Job: a pivot pin through an iron fork, carrying the bearing of a robot's drive rod. The rod swings through 130° and loads the pin with up to 56 kN across its middle, reversing every cycle.

From the fork's middle plane:

- Fork cheeks: inner faces at ±28 mm, outer faces at ±62 mm, both bored 50 mm H7 in line.
- Bearing: 40 mm bore, from −14 to +14 mm. Its inner ring must be clamped endwise.
- Sleeve: 40 mm inside, 50 mm outside. It fills the cheek on the minus side, from −14 to −64 mm, and so stands 2 mm proud.
- Nut: self-locking, M40 × 1.5, 14 mm thick, bearing on the sleeve. It needs 3 mm of thread beyond it.

The pin goes in from the plus side and must not turn in the fork. Dust and splashes reach it. Two per robot make 2,000 a year.

Since the pin goes in from one side, it steps down along its length: head, 50 mm seat, 40 mm seat, thread.

The 50.05 mm seat runs from +14 to +62 mm and is pressed into the plus cheek, which stops rotation. Its end is the shoulder for the bearing. The nut pulls bearing and sleeve against it, so the clamping force stays inside the pin and does not squeeze the fork. The head, 62 mm across and 7 mm thick, sets the depth.

The middle carries the load: 28 kN × 38 mm, from the cheek's centre to the middle of half the bearing, gives 169 MPa at 40 mm diameter. Tempered 42CrMo4 bears that in reversal with reserve. The shoulder at +14 mm has less, and owes it to the 1 mm radius in its inner corner: 28 kN × 31 mm gives 138 MPa there, which a sharp corner would raise about threefold, to some 410 MPa, while this steel bears about 350 MPa in reversal at this size. The radius clears the 1.1 mm chamfer of the bearing's inner ring and keeps the peak down to about 300 MPa. Both seats are ground to ±0.008 mm.

The thread ends in a 37.6 mm relief, inside the sleeve, where there is almost no bending. The pin is 150 mm long.

CAD program (build123d, mm):

```python
"""Rod pin."""

from typing import NamedTuple
from build123d import *

LEAD_IN = 0.8
SLIP = 0.03  # off the shaft of a located fit
TIGHT = 0.05  # interference of a press fit


class Ring(NamedTuple):
    """A bearing, seal, nut or spacer."""
    bore: float
    d: float
    width: float


PIN_NUT = Ring(40, 58, 14)
ROD_BEARING = Ring(40, 80, 28)
SHOULDER_R = 1  # in the corner behind the bearing; clears the 1.1 chamfer of its inner ring
CLEVIS_OUT = 62
PIN_D = 50
NUT_PLAY, NUT_PROUD = 2, 3  # the nut tightens on the sleeve, not on the fork; the thread runs on through its locking ring


def clevis_pin(half, shoulder, fit, head, *groove):
    """A pin through a fork, z = 0 in the fork's middle: thread, relief, bearing seat, seat in the first ear, head."""
    return (-half - NUT_PLAY - PIN_NUT.width - NUT_PROUD, (PIN_NUT.bore, -half - 1), (PIN_NUT.bore - 2.4, -half + 3), (PIN_NUT.bore - SLIP, shoulder), *groove, (PIN_D + fit, half), (head, half + 7))


ROD_PIN = clevis_pin(CLEVIS_OUT, ROD_BEARING.width / 2, TIGHT, 62)


def section(points, plane=Plane.XZ):
    with BuildSketch(plane) as sketch:
        with BuildLine():
            Polyline(*points, close=True)
        make_face()
    return sketch.sketch.face()


def contour(steps, inside=False):
    """The (radius, z) points of a stepped shaft or bore, chamfered where a step stands free by enough."""
    way, z, points = -1 if inside else 1, steps[0], []
    radii = [None, *(d / 2 for d, _ in steps[1:]), None]
    for before, (d, end), after in zip(radii, steps[1:], radii[2:]):
        r = d / 2
        first, last = (other is None or way * (r - other) > LEAD_IN for other in (before, after))
        points += [(r - way * LEAD_IN, z), (r, z + LEAD_IN)] if first and not relieved(steps, z, inside) else [(r, z)]
        points += [(r, end - LEAD_IN), (r - way * LEAD_IN, end)] if last and not relieved(steps, end, inside) else [(r, end)]
        z = end
    return points


def reliefs(steps):
    """A shaft's thread reliefs: diameter, from, to."""
    return [(b[0], a[1], b[1]) for a, b, c in zip(steps[1:], steps[2:], steps[3:]) if b[0] < min(a[0], c[0])]


def relieved(steps, z, inside):
    return steps[0] < z < steps[-1][1] if inside else any(z in ends for _, *ends in reliefs(steps))


def turned(steps, hollow=None):
    """The half section of a turned piece."""
    inner = contour(hollow, True) if hollow else [(0, steps[0]), (0, steps[-1][1])]
    return section(contour(steps) + inner[::-1])


steps = ROD_PIN
hollow = None

with BuildPart() as piece:
    revolve(turned(steps, hollow), Axis.Z)
    shoulder = ROD_BEARING.width / 2
    rims = piece.edges().filter_by(GeomType.CIRCLE).filter_by_position(Axis.Z, shoulder - 0.1, shoulder + 0.1)
    fillet(rims.sort_by(SortBy.RADIUS)[0], SHOULDER_R)  # the inner one

result = piece.part
```
